The fixed axle on which the rope rotor of a chainsaw starter turns. Distances run from the face of the cover's boss toward the engine.

- Cover: aluminium boss 16 mm across, with a reamed 8 mm hole 14 mm deep, open at the far end.
- Rotor: glass-filled polyamide with a 10 mm bore, from 0.35 to 16.6 mm. It needs about 0.1 mm of running play, greased.
- Washer: 10 × 16 × 1 mm, from 16.6 to 17.6 mm.
- Retaining clip: 1.4 mm wire from 17.6 to 19.0 mm. Its jaws close on a diameter of 8 mm and must slip round under light friction.
- The crankcase face is at 23.5 mm; nothing may reach it.
- Worst load: 300 N at 5.5 mm and 410 N at 14.4 mm, possibly in the same direction.
- Dust, damp, -30 to 70 °C.
- Quantity: 50,000 a year.

Both loads together bend the post with 300 × 5.5 + 410 × 14.4 = 7.6 N·m at the boss face. On the 8 mm root that is 150 MPa, well within 16MnCr5. Glass-filled plastic wears a soft shaft, so the post is case-hardened and its journal ground to 9.9 mm, then blackened.

It is turned from bar. The root is finely knurled, 0.02 mm oversize and 13.5 mm long, and is pressed in until the step up to the journal meets the boss. That shoulder sets the height of everything on the post.

The clip's groove is 8 mm across and 1.5 mm wide, 0.1 mm more than the wire, so the clip can turn. Beyond it a 1.9 mm collar, end chamfer included, holds the clip, and the post ends at 20.9 mm. Both ends have 0.6 mm chamfers to lead into the boss and the rotor.

The part in CadQuery (millimetres):

```python
"""Post. The shoulder is the origin; the knurled root points up."""

import cadquery as cq

boss_z = 23.5
bore_d = 10
bore_play = 0.1
washer_t = 1
post_end_z, root_d, root_l, root_tight, groove_d, groove_w = 2.6, 8, 13.5, 0.02, 8, 1.5  # the root's fine knurl cuts its own grooves in the boss
sleeve_z = 6.9
wire_d = 1.4
post_d = bore_d - bore_play
clip_z = sleeve_z - washer_t - wire_d / 2

groove_z, end_z = clip_z - wire_d / 2 - boss_z, post_end_z - boss_z
groove = (
    cq.Workplane("XY", origin=(0, 0, groove_z))
    .circle(post_d)
    .circle(groove_d / 2)
    .extrude(groove_w)
)
post = (
    cq.Workplane("XY")
    .circle(post_d / 2)
    .extrude(end_z)
    .union(cq.Workplane("XY").circle((root_d + root_tight) / 2).extrude(root_l))
    .faces("<Z or >Z")
    .edges()
    .chamfer(0.6)
    .cut(groove)
)

result = post
```
